A lidar has to stand at a fixed height above the chassis of an indoor robot, so that it looks through a slot in the covers. Its flat base must be 52 mm above the chassis roof and parallel to it.

All positions are from the lidar's vertical axis. The lidar weighs 215 g, has a 68 mm square base and M3 threads, 8 mm deep, at 52 x 26 mm (across x fore-and-aft). The roof has M4 threads at 100 x 22 mm, same directions. Behind, a computer begins 28 mm from the axis. Leads should be able to pass underneath.

Reckon with shocks of 5 g from door sills. The place is dry, and the lidar is screwed on before the whole goes in from above. 3,000 a year.

The lidar needs a small table that is open underneath. A top-hat strip gives that from one blank with four bends, laser-cut from 1.9 mm 5052-H32, which bends at a radius equal to its thickness.

The top is 84 mm wide and takes the 68 mm base between its bends. The feet reach to 58 mm from the axis, with the M4 screws at 50, clear of the bends. The strip is 36 mm long fore and aft, enough for both screw patterns and 10 mm short of the computer.

At 5 g the lidar pushes with 10.5 N. Sideways, each leg takes half of it over 52 mm, bent in an S: about 137 N mm on a section of 21.7 mm³, or 6 MPa.

The M3 holes are 3.4 mm. Those in the feet are 5 mm for M4, so that the bends' tolerance does not keep the screws from their threads.

The part in CadQuery (millimetres):

```python
"""Lidar mount. x runs across and y fore and aft from the lidar's axis; z = 0 is the underside of the top, 50.1 above the chassis roof."""

import cadquery as cq

BOX_Z = 134
LIDAR_Z = 186
LIDAR_SCREWS = (52, 26)
MOUNT_SCREWS = (100, 22)
MEDIUM = 1.9


def hat(t, radius, half, height, foot, length):
    """A top-hat section, with the corners of its feet rounded."""
    turn = radius + t
    bottom = t - height
    return (
        cq.Workplane("XZ")
        .lineTo(half - turn, 0)
        .tangentArcPoint((radius, -radius))
        .lineTo(half - t, bottom + turn)
        .tangentArcPoint((turn, -turn))
        .lineTo(foot, bottom)
        .lineTo(foot, bottom + t)
        .lineTo(half + radius, bottom + t)
        .tangentArcPoint((-radius, radius))
        .lineTo(half, -radius)
        .tangentArcPoint((-turn, turn))
        .lineTo(0, t)
        .close()
        .extrude(length / 2, both=True)
        .faces(">X")
        .edges("|Z")
        .fillet(4)
        .mirror("YZ", union=True)
    )


mount = (
    hat(MEDIUM, MEDIUM, 42, LIDAR_Z - BOX_Z, MOUNT_SCREWS[0] / 2 + 8, 36)
    .copyWorkplane(cq.Workplane("XY", origin=(0, 0, MEDIUM)))
    .rarray(*LIDAR_SCREWS, 2, 2)
    .hole(3.4)
    .copyWorkplane(cq.Workplane("XY", origin=(0, 0, MEDIUM)))
    .rarray(*MOUNT_SCREWS, 2, 2)
    .hole(5)
)

result = mount
```
